A child opens this cover to change the single AA cell (up to 14.5 × 50.5 mm) in a toy's holder. Heights are from the deck, distances from the holder's middle. The holder's rim, at 10 mm, is an octagon of 19.6 × 62.4 mm with its corners cut by 3 mm. On each long side a cheek, flush with the outside, rises to 15.5 mm; it is 36 mm long at the rim and 24 mm at the top. Four sprung latches stand 22.5 mm each way along, 4.4 mm wide at the foot, with outer faces 8.4 mm out. Their barbs reach 9.05 mm out, just above 11.5 mm, and slope so that a pull frees them. Four jaws round the cell reach 8.3 mm out and 22 mm up, and must not spring open in a knock. The cell's axis is at 17 mm; the contacts end 29.2 mm along and 23 mm up. 50,000 covers a year.

The cover should close with a push, open with a pull and keep the jaws shut. I mould it in clear ABS, so the child sees which way the cell lies.

It continues the holder's octagon upward with 1.2 mm walls and one degree of draft. The roof's inside is at 24.5 mm, just above the largest cell, whose top is at 17 + 7.25 = 24.25 mm. The side walls stand within a few tenths of a millimetre of the jaws and back them, so a knock cannot spread them far enough to free the cell.

Each latch gets a window of 4.4 × 2.4 mm. The wall's inner face is 8.6 mm out, so a barb bites by 0.45 mm. The force that frees it is to be tested. The windows need a slide on each side of the mould.

The long sides are cut out round the cheeks with 0.15 mm of gap. Eight small upright ribs, four on the sides and four on the ends, give fingers a grip.

The part in build123d (millimetres):

```python
"""Holder cover."""

from math import radians, sqrt, tan
from build123d import *

CUT = Mode.SUBTRACT
DRAFT = 1
FINE_DRAFT = 0.6
END_PLAY = 0.1
HOLDER_W = 19.6
HOLDER_L = 62.4
HOLDER_CORNER = 3
HOLDER_WALL = 1.2
HOLDER_SEAM = 10
HOLDER_TOP = 25.7
CHEEK_TOP = 15.5
CHEEK_L = (24, 36)
COVER_GAP = 0.15
JAW_Y = 8.6
LATCH_Y = 22.5
LATCH_W = 4.4
LATCH_Z = 11.6
LATCH_H = 2


def lean(height, angle=DRAFT):
    """How far a drafted wall moves over that height."""
    return height * tan(radians(angle))


def outline(*corners):
    """A polygon of (x, y) corners; (x, y, radius) rounds one."""
    twice_area = sum(a[0] * b[1] - a[1] * b[0] for a, b in zip(corners, corners[1:] + corners[:1]))
    with BuildSketch() as sketch:
        Polygon(*[c[:2] for c in corners[::1 if twice_area > 0 else -1]], align=None)
        for x, y, radius in (c for c in corners if len(c) > 2):
            fillet(sketch.vertices().sort_by_distance((x, y, 0))[0], radius)
    return sketch.sketch


def mirrored(*half):
    """An outline that is symmetric about the y axis, from its right half."""
    half = [c for c in half if c[0]]
    return outline(*half, *[(-c[0], *c[1:]) for c in reversed(half)])


def octagon(width, length, corner, inset=0, radius=1):
    x, y, c = width / 2 - inset, length / 2 - inset, corner - inset * (2 - sqrt(2))
    return mirrored((x - c, -y, radius), (x, c - y, radius), (x, y - c, radius), (x - c, y, radius))


def taper(sketch, start, end, angle=DRAFT, edge=0, mode=Mode.ADD):
    """Feature: the sketch at height start, drafted so that it narrows toward height end, where its edge may be rounded."""
    with BuildPart() as feature:
        extrude(sketch, abs(end - start), dir=(0, 0, 1))
        if angle:
            draft(feature.faces().sort_by(Axis.Z)[1:-1], Plane.XY, angle)
        if edge:
            fillet(feature.edges().group_by(Axis.Z)[-1], edge)
        if end < start:
            mirror(about=Plane.XY, mode=Mode.REPLACE)
    add(feature.part.moved(Pos(Z=start)), mode=mode)


def turn(*profile, axis=Axis.Z, mode=Mode.ADD):
    """Feature: a profile of (radius, height) corners revolved about z or y."""
    with BuildPart() as feature:
        revolve((Plane.XZ if axis == Axis.Z else Plane.XY) * outline(*profile), axis)
    add(feature.part, mode=mode)


def peg(diameter, start, end, angle=FINE_DRAFT, tip=0, axis=Axis.Z, mode=Mode.ADD):
    """Feature: a round boss, pin or cored hole that narrows from start to end; tip chamfers its end."""
    r, way = diameter / 2 - lean(abs(end - start), angle), 1 if end > start else -1
    nose = [(r, end - way * tip), (r - tip, end)] if tip else [(r, end)]
    turn((0, start), (diameter / 2, start), *nose, (0, end), axis=axis, mode=mode)


def across(sketch, plane, half, mode=Mode.ADD):
    """Feature: the sketch laid on an upright plane and drawn out to both sides."""
    with BuildPart() as feature:
        extrude(plane.offset(-half) * sketch, 2 * half)
    add(feature.part, mode=mode)


def holder_outline(inset=0):
    return octagon(HOLDER_W, HOLDER_L, HOLDER_CORNER, inset)


def cheek_outline(grow=0):
    return mirrored((CHEEK_L[1] / 2 + grow, HOLDER_SEAM), (CHEEK_L[0] / 2 + grow, CHEEK_TOP + grow, 2))


LATCH_X = HOLDER_W / 2 - HOLDER_WALL - 0.2  # outer face of a latch, just inside the cover
LATCHES, JAWS = ([Pos(0, y * at) * Rot(Z=side) for y in (-1, 1) for side in (0, 180)] for at in (LATCH_Y, JAW_Y))

with BuildPart() as cover:
    taper(holder_outline(), HOLDER_SEAM, HOLDER_TOP, DRAFT, 0.6)
    with Locations(*[(x * (HOLDER_W / 2 - 0.3), y * (CHEEK_L[1] / 2 + 1)) for x in (-1, 1) for y in (-1, 1)],
                   *[(x * 3, y * (HOLDER_L / 2 - 0.3)) for x in (-1, 1) for y in (-1, 1)]):
        peg(1.4, HOLDER_SEAM, HOLDER_TOP - 4, DRAFT, 0.2)  # grip ribs
    taper(holder_outline(HOLDER_WALL), HOLDER_SEAM, HOLDER_TOP - HOLDER_WALL, mode=CUT)
    across(cheek_outline(COVER_GAP), Plane.YZ, HOLDER_W, CUT)
    with Locations(*LATCHES):
        with Locations((LATCH_X + 1, 0, LATCH_Z - END_PLAY)):
            Box(3, LATCH_W, LATCH_H + 0.4, align=(Align.CENTER, Align.CENTER, Align.MIN), mode=CUT)

result = cover.part
```
